The umbilical of an underwater robot is guided by an arm that must swing 40° to each side and no farther. The arm is 50 mm wide and turns on an upright pin 55 mm behind the hull's rear wall; its front end reaches 22 mm ahead of the pin. Two horizontal lugs hold the pin, 26 mm apart, and extend 52 mm to each side of it. The umbilical can drag sideways with 300 N, 310 mm from the pin. One piece is needed on each side to limit the swing, 120 a year, in silty fresh water.

A plain rectangle does two jobs here: it ends the swing, and it ties the two lugs into a box. It is 26 mm wide to fill the gap, 6 mm thick, and laser cut from S235 for welding to both lugs.

Its inner face stands 40 mm from the pin's centreline. The arm's front corners sweep a radius of 33 mm, so they pass. The length follows from the angle: the arm's side meets the stop's end at 40° when that end lies (40 cos 40° - 25)/sin 40° = 8.8 mm behind the pin, which makes the piece 63.8 mm long from the wall.

Contact is 32 mm from the pin along the arm, so 300 N at 310 mm becomes 2.9 kN. Across the 26 mm between the lugs that bends the plate to about 40 MPa, even if only 30 mm of its length works.

The model, in CadQuery:

```python
"""Tail stop, drawn flat: x runs aft from the hull's rear wall, y up from lug to lug, z across the robot through its thickness."""

import math
import cadquery as cq

PLATE = 6
LID_Y = 1110
HULL_L = 494
HULL_REAR = LID_Y + HULL_L / 2
EYE_W = 25
TAIL_Y = 1412
TAIL_SWING = 40
TAIL_TUBE = (50, EYE_W, 2)
TAIL_GAP = EYE_W + 1
TAIL_STOP_X = 40
TAIL_STOP_Y = (TAIL_STOP_X * math.cos(math.radians(TAIL_SWING)) - TAIL_TUBE[0] / 2) / math.sin(math.radians(TAIL_SWING))

stop = cq.Workplane("XY").box(TAIL_Y + TAIL_STOP_Y - HULL_REAR, TAIL_GAP, PLATE, centered=(False, True, True))

result = stop
```
